Twelve mains cords plug into the back of a 1U rack unit, and their weight must not work the plugs loose. Design the support that they are tied to. It takes 100 N downward in all, and any plug up to 55 mm long must come straight out with the support in place.

Take the rear panel's face as y = 0, the unit's underside as z = 0 and its mid-width as x = 0. The cords leave at z = 21.8 mm, at x = -166 to 23 in steps of 27, then 55.5, 93, 126 and 184 mm. Connector faces stand up to 3 mm out of the panel. The panel offers four M3 threads at x = -186.5 and 207.5 mm, z = 10 and 35 mm. Stay within 43 mm of height and 130 mm of depth.

It is exposed metalwork if made of metal, so it must then be earthed through its fixings. Yearly need: 3,000.

The cords need a ledge far enough back for the plugs to come out. The tray is 1 mm DC01 steel, punched, folded and powder coated.

Its floor runs 79 mm back to a step. A 55 mm plug clear of its connector ends at 58 mm. The shelf on the step is at z = 15 mm, just under the cords. Each cord has two tie slots, 2.5 × 6 mm and 10 mm apart.

The step also carries the load. With 100 N at the middle of 383 mm, a flat sheet 95 mm deep would see 605 N/mm² and yield. The 14 mm step brings this to about 74 N/mm² at a tie slot.

The side walls rise to z = 39 mm and turn outward into feet with four 3.4 mm holes. The load acts 88 mm out, so each upper screw pulls with 100 × 88 / 29 / 2 = 152 N. Bending of the feet is to be tested. Toothed washers under the screws can bite through the paint to earth the tray.

The model, in FreeCAD:

```python
"""Cord tray, drawn about its own middle: x = 0 here is x = 10.5 mm from the unit's mid-width; y and z are the unit's."""

import FreeCAD as App
import Part
from FreeCAD import Vector

T, R = 1, 1  # sheet, inside bend radius
NOTCH = R + T + 0.5
CLEAR_M3 = 3.4
C13_X = [-166 + 27 * i for i in range(8)]
C19_X = [55.5, 93]
C20_X = [126, 184]
OUTLETS_X = C13_X + C19_X
TRAY_MID, TRAY_X, TRAY_DEPTH, TRAY_Z, TRAY_H, TRAY_FOOT = 10.5, 191.5, 80, 1, 38, 10.3  # deep enough to draw a plug of 55 straight out
SHELF_H, SHELF_W = 14, 16  # the step that stiffens the tray and bears the cords
TRAY_HOLES = [(s * (TRAY_X + 5.5), z) for s in (-1, 1) for z in (10, 35)]
TIE_SLOT, TIE_Y = (2.5, 6), TRAY_DEPTH + SHELF_W / 2
TIES_X = [x - TRAY_MID + s * 5 for x in OUTLETS_X + C20_X for s in (-1, 1)]

top, shelf = TRAY_Z + TRAY_H, TRAY_Z + SHELF_H


def bent_face(corners):
    """Face with square corners, each given as (point, radius)."""
    bends = []
    for i, (p, r) in enumerate(corners):
        back = (corners[i - 1][0] - p).normalize()
        ahead = (corners[(i + 1) % len(corners)][0] - p).normalize()
        inward = back + ahead
        middle = p + inward * r - inward.normalize() * r
        bends.append((p + back * r, middle, p + ahead * r, r))

    edges = []
    for i, (start, middle, end, r) in enumerate(bends):
        edges.append(Part.LineSegment(bends[i - 1][2], start).toShape())
        if r > 0:
            edges.append(Part.Arc(start, middle, end).toShape())
    return Part.Face(Part.Wire(edges))


# floor and side walls
tray = bent_face([
    (Vector(-TRAY_X, NOTCH, top), 0),
    (Vector(-TRAY_X, NOTCH, TRAY_Z), R + T),
    (Vector(TRAY_X, NOTCH, TRAY_Z), R + T),
    (Vector(TRAY_X, NOTCH, top), 0),
    (Vector(TRAY_X - T, NOTCH, top), 0),
    (Vector(TRAY_X - T, NOTCH, TRAY_Z + T), R),
    (Vector(-TRAY_X + T, NOTCH, TRAY_Z + T), R),
    (Vector(-TRAY_X + T, NOTCH, top), 0),
]).extrude(Vector(0, TRAY_DEPTH - 2 * NOTCH, 0))

# floor, step and shelf
step_x = NOTCH - TRAY_X
step = bent_face([
    (Vector(step_x, TRAY_DEPTH / 2, TRAY_Z), 0),
    (Vector(step_x, TRAY_DEPTH, TRAY_Z), R + T),
    (Vector(step_x, TRAY_DEPTH, shelf - T), R),
    (Vector(step_x, TRAY_DEPTH - T + SHELF_W, shelf - T), 0),
    (Vector(step_x, TRAY_DEPTH - T + SHELF_W, shelf), 0),
    (Vector(step_x, TRAY_DEPTH - T, shelf), R + T),
    (Vector(step_x, TRAY_DEPTH - T, TRAY_Z + T), R),
    (Vector(step_x, TRAY_DEPTH / 2, TRAY_Z + T), 0),
]).extrude(Vector(2 * (TRAY_X - NOTCH), 0, 0))

# side wall and the foot that is screwed on
foot_z = TRAY_Z + 2 * NOTCH
foot = bent_face([
    (Vector(TRAY_X - T, TRAY_DEPTH / 2, foot_z), 0),
    (Vector(TRAY_X - T, 0, foot_z), R + T),
    (Vector(TRAY_X - T + TRAY_FOOT, 0, foot_z), 0),
    (Vector(TRAY_X - T + TRAY_FOOT, T, foot_z), 0),
    (Vector(TRAY_X, T, foot_z), R),
    (Vector(TRAY_X, TRAY_DEPTH / 2, foot_z), 0),
]).extrude(Vector(0, 0, TRAY_H - 2 * NOTCH))

tie_slots = [
    Part.makeBox(*TIE_SLOT, T, Vector(x - TIE_SLOT[0] / 2, TIE_Y - TIE_SLOT[1] / 2, shelf - T))
    for x in TIES_X
]
screw_holes = [
    Part.makeCylinder(CLEAR_M3 / 2, T, Vector(x, 0, z), Vector(0, 1, 0))
    for x, z in TRAY_HOLES
]

result = (
    tray.multiFuse([step, foot, foot.mirror(Vector(0, 0, 0), Vector(1, 0, 0))])
    .cut(tie_slots + screw_holes)
    .removeSplitter()
)
Part.show(result)
```
